This is the fast double gear next to a servo's motor: up to 8,800 rpm, 0.036 N·m out at stall. It rides on a fixed, hardened 1.6 mm pin, standing on a bush face at z 0 with a shim above at z 1.95.

The motor's pinion has 9 teeth, module 0.15, shifted +0.45, at 4.35 mm, z −0.75 to 0.75. On the same side, at 4.8 mm, is the wheel to be driven: 49 teeth, module 0.15, shifted −0.7, z 0.75 to 1.75. All flanks are 22.5°. The first step should be about 5.4:1.

A bridge above the motor's pinion has its underside at z 0.9, and the room below it reaches 3.9 mm from the pin. The gear goes in sideways, then the pin drops in from above. Make it for 20,000 servos a year, one in each.

Centres and ratio give a 49-tooth wheel, and the driven wheel calls for a 15-tooth pinion. The wheel has to fit under both the bridge and the driven wheel, so it is 0.6 mm thick and leaves 0.15 mm below the latter. At 7.49 mm across it clears the room's wall by 0.16 mm.

The pinion takes 0.036 / 0.001125 = 32 N at stall. It is shifted out by 0.7 module, because a 1.6 mm pin leaves little under 15 such small teeth. That makes the steel over the bore 0.24 mm thick.

With no gap between wheel and pinion for a cutter to run out, the gear is metal injection moulded in one piece from 16MnCr5. Its 1.615 mm bore is sized, then the gear gets a thin hard case. A 0.1 mm chamfer at the top guides the pin. The length is 1.9 mm, for 0.05 mm of float.

The model, in FreeCAD:

```python
"""First gear."""

import math
import FreeCAD as App
import Part
from FreeCAD import Vector

Z_DECK = 16.9
MESHES = ((0.15, 9, 49), (0.15, 15, 49), (0.2, 10, 38), (0.3, 10, 34))
RETURN_MESH = 1  # the one that leads back to the motor's end
PRESSURE_ANGLE, SHIFTS = 22.5, (0.45, 0.7, 0.5, 0.5)  # each pinion is shifted out, and its wheel in
ADDENDUM, PINION_DEDENDUM, WHEEL_DEDENDUM = 0.9, 1.2, 1.1  # in modules; the pinions' roots are deeper, to clear the wheels' broad tips
PINION_RISE, WHEEL_RISE = 0.25, 0.55  # in modules; the round root rises so far up the flanks
BACKLASH = 0.02  # in each mesh
WHEEL_FACES = (0.6, 1, 2, 3.4)
CENTRE_PIN_D = 1.6
PIN_PLAY = 0.015  # in the gears; each hardened lot is gauged, and gets its pins from the needle rollers' 0.002 grades
LOWER_BUSH_PROUD = 0.2
END_FLOAT = 0.05
WHEEL_GAP = 0.15
Z_GEAR_1 = Z_DECK + LOWER_BUSH_PROUD
Z_GEAR_2 = Z_GEAR_1 + WHEEL_FACES[0] + WHEEL_GAP
Z_CENTRE_SHIM = Z_GEAR_2 + WHEEL_FACES[1] + WHEEL_GAP + END_FLOAT
GEAR_1_L = Z_CENTRE_SHIM - END_FLOAT - Z_GEAR_1
BORE_CHAMFER = 0.1
TINY = 1e-6


def polar(radius, angle):
    return Vector(radius * math.cos(angle), radius * math.sin(angle), 0)


def spline(points):
    curve = Part.BSplineCurve()
    curve.interpolate(points)
    return curve.toShape()


def teeth_outline(module, teeth, shift, dedendum, rise, tooth_first):
    """Involute teeth with round roots; a tooth points to +x, or else a gap to -x."""
    angle = math.radians(PRESSURE_ANGLE)
    pitch_r = module * teeth / 2
    base_r, tip_r, root_r = pitch_r * math.cos(angle), pitch_r + module * (ADDENDUM + shift), pitch_r - module * (dedendum - shift)
    foot_r = max(base_r, root_r + module * rise)

    def half_tooth(r):
        roll = math.acos(min(1, base_r / r))
        return (math.pi / 2 + 2 * shift * math.tan(angle) - BACKLASH / 2 / module) / teeth + math.tan(angle) - angle - math.tan(roll) + roll

    flank = [(r, half_tooth(r)) for r in (foot_r + (tip_r - foot_r) * (k / 4) ** 2 for k in range(5))]
    edges = []
    for k in range(teeth):
        middle = 2 * k * math.pi / teeth + (0 if tooth_first else math.pi + math.pi / teeth)
        rising = [polar(r, middle - a) for r, a in flank]
        falling = [polar(r, middle + a) for r, a in reversed(flank)]
        root, next_foot = polar(root_r, middle + math.pi / teeth), polar(foot_r, middle + 2 * math.pi / teeth - half_tooth(foot_r))
        edges += [spline(rising), Part.LineSegment(rising[-1], falling[0]).toShape(),
                  spline(falling), Part.Arc(falling[-1], root, next_foot).toShape()]
    return Part.Face(Part.Wire(edges))


def pinion_outline(mesh):
    return teeth_outline(MESHES[mesh][0], MESHES[mesh][1], SHIFTS[mesh], PINION_DEDENDUM, PINION_RISE, mesh != RETURN_MESH)


def wheel_outline(mesh):
    return teeth_outline(MESHES[mesh][0], MESHES[mesh][2], -SHIFTS[mesh], WHEEL_DEDENDUM, WHEEL_RISE, mesh == RETURN_MESH)


def raise_up(outline, z0, z1):
    """Extrudes an outline from z0 to z1."""
    return outline.translated(Vector(0, 0, z0)).extrude(Vector(0, 0, z1 - z0))


def rims_at(part, z, d):
    return [e for e in part.Edges
            if isinstance(e.Curve, Part.Circle) and len(e.Vertexes) == 1
            and abs(e.Curve.Radius - d / 2) < TINY and abs(e.Curve.Center.z - z) < TINY]


def cut_bore(gear, pin_d, length, z_mouth, stock):
    """The bore for a pin, with a lead-in where the pin enters; stock is left for sizing."""
    d = pin_d + PIN_PLAY - 2 * stock
    gear = gear.cut(Part.makeCylinder(d / 2, length))
    return gear.makeChamfer(BORE_CHAMFER + stock, rims_at(gear, z_mouth, d))


stock = 0.0

gear = raise_up(wheel_outline(0), 0, WHEEL_FACES[0])
gear = gear.fuse(raise_up(pinion_outline(1), WHEEL_FACES[0], GEAR_1_L)).removeSplitter()
gear = cut_bore(gear, CENTRE_PIN_D, GEAR_1_L, GEAR_1_L, stock)

result = gear
Part.show(result)
```
